An owner sets a mower's cutting height with a dial, and has to see which of four heights it points to. This ring lies round the dial. Datum: the dial's axis and the floor of the recess in the cover; angles run anticlockwise from straight ahead, seen from above.

- Recess: 70.5 mm across and 2 mm deep.
- The dial turns inside the ring. Its disc is 58 mm across and reaches from 0.2 to 6 mm above the recess floor.
- The dial's pointer stands at 190° for 30 mm, 230° for 40, 270° for 50 and 310° for 60.
- The ring must not turn, or trap the dial.
- Sun, rain, grass juice and cleaning with a brush. 60,000 a year.

The marks must outlast sun and scrubbing, so they are moulded in rather than printed. Each is a groove 0.5 mm deep, 1.2 mm wide and 3.1 mm long at its floor, at the pointer's four angles.

The four grooves are alike, and alone wouldn't tell an owner which is 30 mm and which is 60. So the numbers 30, 40, 50 and 60 stand beside them, 3 mm high and sunk 0.3 mm; the flat top is 4.5 mm wide, so they fit. Each number lies 8° anticlockwise of its groove. That leaves 1.3 mm between them, about twice the gap between two digits, so that the groove isn't read as a 1. The numbers' tops face the dial, for an owner who stands at the mower's right side.

The ring is 70 mm across and has a 58.8 mm bore, which leaves the dial 0.4 mm all round. It is 2.6 mm high, 0.6 mm more than the recess is deep, and a bevel takes up just that step, so a brush slides over it.

With a flat foot it can be bonded into the recess; that also keeps it from turning. ASA holds its colour outdoors. The mould parts at the foot and is gated there, where the cover hides the mark.

CAD program (CadQuery, mm):

```python
"""Scale ring."""

import math
import cadquery as cq

DIAL_D = 58
RING_D = 70
CAM_STEP = 40
DIAL_RANGE = (-2 * CAM_STEP, CAM_STEP)

# Strokes of the digits (x from, x to, y from, y to), on a grid one wide and two high
TOP, MIDDLE, FOOT = (0, 1, 2, 2), (0, 1, 1, 1), (0, 1, 0, 0)
LEFT, RIGHT, UPPER_LEFT, LOWER_RIGHT = (0, 0, 0, 2), (1, 1, 0, 2), (0, 0, 1, 2), (1, 1, 0, 1)
DIGITS = {
    "0": (TOP, FOOT, LEFT, RIGHT),
    "3": (TOP, MIDDLE, FOOT, RIGHT),
    "4": (MIDDLE, UPPER_LEFT, RIGHT),
    "5": (TOP, MIDDLE, FOOT, UPPER_LEFT, LOWER_RIGHT),
    "6": (TOP, MIDDLE, FOOT, LEFT, LOWER_RIGHT),
}


def tan(degrees):
    return math.tan(math.radians(degrees))


def block(x0, x1, y0, y1, z0, z1, draft=10):
    """It has this outline at z0, and widens toward z1."""
    widening = 2 * tan(draft) * (z1 - z0)
    return (
        cq.Workplane("XY", origin=((x0 + x1) / 2, (y0 + y1) / 2, z1))
        .rect(x1 - x0 + widening, y1 - y0 + widening)
        .extrude(z0 - z1, taper=draft)
    )


def settings():
    return range(DIAL_RANGE[0], DIAL_RANGE[1] + 1, CAM_STEP)


def number(digits):
    """The strokes of two digits, to be sunk in the top: 3 high and 4.3 wide about the origin."""
    strokes = [(x, *stroke) for x, digit in zip((-1.9, 0.6), digits) for stroke in DIGITS[digit]]
    return [
        block(x + 1.3 * x0 - 0.25, x + 1.3 * x1 + 0.25, 1.25 * y0 - 1.5, 1.25 * y1 - 1, 2.3, 3)
        for x, x0, x1, y0, y1 in strokes
    ]


ring = (
    cq.Workplane("XZ")
    .polyline([
        (DIAL_D / 2 + 0.4, 0),
        (RING_D / 2, 0),
        (RING_D / 2 - 0.2, 2),
        (RING_D / 2 - 1, 2.6),
        (DIAL_D / 2 + 0.5, 2.6),
    ])
    .close()
    .revolve(360, (0, 0, 0), (0, 1, 0))
)

mark = block(DIAL_D / 2 + 1.3, RING_D / 2 - 1.6, -0.6, 0.6, 2.1, 3)
for angle in settings():
    ring = ring.cut(mark.rotate((0, 0, 0), (0, 0, 1), 270 + angle))

for angle, height in zip(settings(), ("30", "40", "50", "60")):  # in the middle of the flat top, with their tops toward the dial
    for stroke in number(height):
        ring = ring.cut(
            stroke.rotate((0, 0, 0), (0, 0, 1), 90)
            .translate(((DIAL_D + RING_D - 1) / 4, 0, 0))
            .rotate((0, 0, 0), (0, 0, 1), 270 + angle + 8)
        )

result = ring
```
